This part closes the body of a tracked mine robot below and at both ends. Datum: middle of the body, y to the rear, z up from the ground.

- Side walls are welded on, inner faces at x = ±179.5 mm.
- A flat rim lies on top at z = 192, from y = ±344 to ±364.
- Two flipper reducers hang on plates welded to floor and end walls. Each plate spans the 169 mm from its end wall to a cross rib, and passes on 200 N·m. The two ribs, 3 mm thick and 24 mm high, are welded to floor and side walls at y = ±188 to ±191.
- The rear wall takes a charging socket and an isolator with 22 mm threads, at x = 70 and 118, z = 162.
- A brake unit stands on the floor, with 4.5 mm holes at x = 0, y = 73 and 137.

Keep the underside at least 45 mm above the ground. The laden robot, 900 N, may slide over a step on it, in mud and water. We need 30 a year.

The floor has to be tight, weldable and tough underneath. I make floor and end walls from one laser-cut blank of 2 mm S355, folded four times. That leaves seams only along the sides and under the rim, and none across the bottom, where water stands.

A 20 mm slope at 45° joins the floor to each end wall, so a step's edge lifts the robot instead of catching a square corner. The underside lies at 50 mm. The end walls stand at y = ±362, 2 mm inside the rim's edge, which leaves a ledge for the weld. The width of 359 mm fits between the side walls.

The reducer's 200 N·m over 169 mm is a couple of about 1.2 kN. The end wall takes its force in its own plane. At the plate's inner end the force stands square to the floor, which is too thin to bear it alone, so the cross rib carries it to the side walls. Even in mid-span that is 1.2 kN x 359 mm / 4, or 108 N·m. Rib and a 50 mm strip of floor have a section modulus of about 540 mm³, so they see about 200 MPa of the steel's 355.

The rear wall has two 22.5 mm holes. Two 4 mm holes in the floor take press-in studs for the brake unit. S355 is harder than the sheet that ordinary studs of this kind are made for, so pressing alone would neither hold nor seal them surely. Each is therefore also TIG welded all round its head from below, and ground flush before coating. The studs are stainless, so the filler is 309L, which joins them to structural steel. The welded body is powder coated.

The part in build123d (millimetres):

```python
"""Hull floor."""

from build123d import *

HULL_X, HULL_Y, HULL_BOTTOM, HULL_TOP = 182, 362, 50, 192
HULL_CHAMFER = 20
FLOOR_T = 2
SIDE_T = 2.5
WALL_X = HULL_X - SIDE_T
FLOOR_Z = HULL_BOTTOM + FLOOR_T
PANEL_THREAD = 22
CHARGE_X, ISOLATOR_X, POWER_Z = 70, 118, 162  # charging socket and isolator, in the rear wall
CHOPPER_Y = 105
CHOPPER_HOLES = [(0, -32), (0, 32)]  # for studs, pressed in, then TIG welded round their heads from below and ground flush
ON_FLOOR = (Align.CENTER, Align.CENTER, Align.MIN)


def rounded(corners):
    """A face through (x, y) corners; a third number rounds that corner."""
    with BuildSketch(mode=Mode.PRIVATE) as sketch:
        area = sum(a[0] * b[1] - b[0] * a[1] for a, b in zip(corners, corners[1:] + corners[:1]))
        Polygon(*[c[:2] for c in (corners if area > 0 else corners[::-1])], align=None)
        for radius in {c[2] for c in corners if len(c) > 2}:
            spots = [Vector(c[:2]) for c in corners if c[2:] == (radius,)]
            fillet([v for v in sketch.vertices() if any((Vector(v) - p).length < 1e-4 for p in spots)], radius)
    return sketch.sketch


def folds(line, t, r, inner=False):
    """Corners of one face of a folded sheet whose metal lies to the right of the line."""
    ways = [(Vector(b) - Vector(a)).normalized() for a, b in zip(line, line[1:])]
    corners = []
    for point, a, b in zip(line, ways[:1] + ways, ways + ways[-1:]):
        shift = Vector(a.Y + b.Y, -a.X - b.X) / (1 + a.dot(b)) * t * inner
        turn = a.cross(b).Z
        radius = () if abs(turn) < 1e-6 else (r + t * ((turn < 0) != inner),)
        corners.append((point[0] + shift.X, point[1] + shift.Y, *radius))
    return corners


def folded(line, t, r):
    return rounded(folds(line, t, r) + folds(line, t, r, True)[::-1])


def drill(points, d, z0, z1, plane=Plane.XY):
    """Pins for plain holes, to be subtracted from the part that is being built."""
    with BuildPart(mode=Mode.PRIVATE) as pins:
        with Locations(*[plane.location * Pos(x, y, z0) for x, y in points]):
            Cylinder(d / 2, z1 - z0, align=ON_FLOOR)
    return pins.part


HULL_LINE = [(HULL_Y, HULL_TOP), (HULL_Y, HULL_BOTTOM + HULL_CHAMFER), (HULL_Y - HULL_CHAMFER, HULL_BOTTOM),
             (HULL_CHAMFER - HULL_Y, HULL_BOTTOM), (-HULL_Y, HULL_BOTTOM + HULL_CHAMFER), (-HULL_Y, HULL_TOP)]

with BuildPart() as p:
    with BuildSketch(Plane.YZ):
        add(folded(HULL_LINE, FLOOR_T, FLOOR_T))
    extrude(amount=WALL_X, both=True)
    add(drill([(CHARGE_X, POWER_Z), (ISOLATOR_X, POWER_Z)], PANEL_THREAD + 0.5, -HULL_Y, FLOOR_T - HULL_Y, Plane.XZ), mode=Mode.SUBTRACT)
    add(drill([(x, CHOPPER_Y + y) for x, y in CHOPPER_HOLES], 4, HULL_BOTTOM, FLOOR_Z), mode=Mode.SUBTRACT)

result = p.part
```
